This is the lifting surface of an AGV that raises racks of up to 100 kg, whose centre may lie 150 mm off the middle lengthwise. From the plate's centre, a jack pushes up through a yoke 150 mm wide and 160 mm long, with M6 threads at x = ±62 and y = −65, 0 and 65 mm. Four guide posts with 60 mm flanges stand at x = ±165, y = ±195 mm, each with four M5 threads on a 44 mm circle; posts and jack may each be 0.5 mm out of place. Rack locators need M6 threads at 80 mm spacing across and 120 mm lengthwise, out to y = ±320 mm. A load sensor under (98, −196) must see upwards, and its bracket hangs from two M4 screws at (15, −175) and (104, −175). Racks slide over the top, so nothing may stand proud. The legs leave 620 mm of width; five plates are needed a year.

At worst about 720 N rests near one end, 240 mm beyond the yoke. That makes 173 N m, and the narrowest section there, some 364 mm of 10 mm plate, sees about 29 MPa. So 10 mm of 6061-T6 is strong enough. It also gives the M6 threads their depth and leaves 3.5 mm under the deepest counterbore.

The outline, 476 x 740 mm with 95 mm corners, is laser-cut. The counterbores are then milled and the threads cut.

Every screw into the posts and yoke has a hole 1 mm wider than its thread, in a counterbore deeper than its head. The plate can thus settle 0.5 mm each way before it is tightened, and the top stays flush. An 11 mm hole with a broken edge lets the sensor look up.

Both faces have 0.5 mm chamfers, because hands and racks meet these edges. The plate also has a 100 mm square opening, a 36 mm hole and a notch in each side.

The part in build123d (millimetres):

```python
"""Load plate."""

import math
from build123d import *

HALF_W = 240
PLATE_BREAK = 0.5
PLATE_Z, PLATE_T, PLATE_HALF_W, PLATE_HALF_L, PLATE_CORNER = 404, 10, 238, 370, 95
PLATE_TOP = PLATE_Z + PLATE_T
SIDE_NOTCH_X, SIDE_NOTCH_W = 186, 48
PLATE_OPENING, PLATE_OPENING_Y, HAND_HOLE, HAND_HOLE_D, SIGHT_HOLE = 100, 78, (-140, -25), 36, 11
PAYLOAD_HOLES = [*((x, y) for x in (-120, -40, 40, 120) for y in (-320, -200, 200, 320)), *((x, y) for x in (-120, 120) for y in (-80, 80)),
                 *((x, y) for x in (-205, 205) for y in (-150, -40, 40, 150))]
SENSOR_RAIL_X = 0
SENSOR_RAIL_Y = -190
SENSOR_RAIL_L = 126
LOAD_SENSOR_X = 98
POST_X = 165
POST_Y = 195
POST_PCD = 44
YOKE_SCREWS = [(x, y) for x in (-62, 62) for y in (-65, 0, 65)]
FLOATING = {5: (6, 10, 5.5), 6: (7, 12, 6.5)}  # cap screws with 0.5 to move each way: hole, counterbore and its depth
LEAD_IN = 0.5
DOWN = (0, 0, -1)
SIDES = (1, -1)
UNDER = (Align.CENTER, Align.CENTER, Align.MAX)


def seat(at, way=DOWN):
    """The place of a screw or hole that enters at a point and runs that way."""
    return Plane(at, z_dir=-Vector(way)).location


def seats(points, z, way=DOWN):
    return [seat((x, y, z), way) for x, y in points]


def each(places, inner):
    return [place * one for place in places for one in inner]


def square(pitch_x, pitch_y=None):
    return [(i * pitch_x / 2, j * (pitch_y or pitch_x) / 2) for i in SIDES for j in SIDES]


def bolt_circle(d):
    return square(d / math.sqrt(2))


def plan(places):
    return [(p.position.X, p.position.Y) for p in places]


POSTS = [Pos(x, y) for x, y in square(2 * POST_X, 2 * POST_Y)]
SENSOR_RAIL = Pos(SENSOR_RAIL_X, SENSOR_RAIL_Y, PLATE_Z)
RAIL_HOLES = [(x, 15) for x in (15, SENSOR_RAIL_L - 22)]
LOAD_SENSOR = SENSOR_RAIL * Pos(LOAD_SENSOR_X, 0)
POST_FLANGE_SEATS = each(POSTS, seats(bolt_circle(POST_PCD), PLATE_TOP - FLOATING[5][2]))


def holes(places, d, depth):
    with Locations(*places):
        Cylinder(d / 2, depth, align=UNDER, mode=Mode.SUBTRACT)


def floating(places, size, depth):
    hole, counterbore, sunk = FLOATING[size]
    holes(places, hole, depth)
    holes(places, counterbore, sunk)


def lead_in(places, d, size=LEAD_IN):
    with Locations(*places):
        Cone(d / 2, d / 2 + size, size, align=UNDER, mode=Mode.SUBTRACT)


def break_edges(blank, thickness, size):
    """Chamfers the outline and the openings on both sides of a plate or a bent sheet."""
    sides = [face for face in blank.faces() if 2 * face.area > thickness * sum(edge.length for edge in face.edges())]
    rims = [edge for face in sides for edge in face.edges()]
    chamfer([edge for edge in rims if rims.count(edge) == 1], size)


with BuildPart() as plate:
    with BuildSketch() as outline:
        RectangleRounded(2 * PLATE_HALF_W, 2 * PLATE_HALF_L, PLATE_CORNER)
        with Locations([(s * HALF_W, 0) for s in SIDES]):
            Rectangle(2 * (HALF_W - SIDE_NOTCH_X), SIDE_NOTCH_W, mode=Mode.SUBTRACT)
        fillet(outline.vertices().filter_by_position(Axis.Y, -SIDE_NOTCH_W, SIDE_NOTCH_W), 6)
        with Locations((0, PLATE_OPENING_Y)):
            RectangleRounded(PLATE_OPENING, PLATE_OPENING, 10, mode=Mode.SUBTRACT)
        with Locations(HAND_HOLE):
            Circle(HAND_HOLE_D / 2, mode=Mode.SUBTRACT)
    extrude(amount=PLATE_T)
    break_edges(plate, PLATE_T, PLATE_BREAK)
    holes(seats(PAYLOAD_HOLES, PLATE_T), 6, PLATE_T)
    floating(seats(plan(POST_FLANGE_SEATS), PLATE_T), 5, PLATE_T)  # the posts and the jack find their own places under the plate
    floating(seats(YOKE_SCREWS, PLATE_T), 6, PLATE_T)
    holes(seats(plan(each([SENSOR_RAIL], seats(RAIL_HOLES, 0))), PLATE_T), 4, PLATE_T)
    sight = seats(plan([LOAD_SENSOR * Pos(0, -6)]), PLATE_T)  # the load sensor looks through here
    holes(sight, SIGHT_HOLE, PLATE_T)
    lead_in(sight, SIGHT_HOLE, PLATE_BREAK)

result = plate.part
```
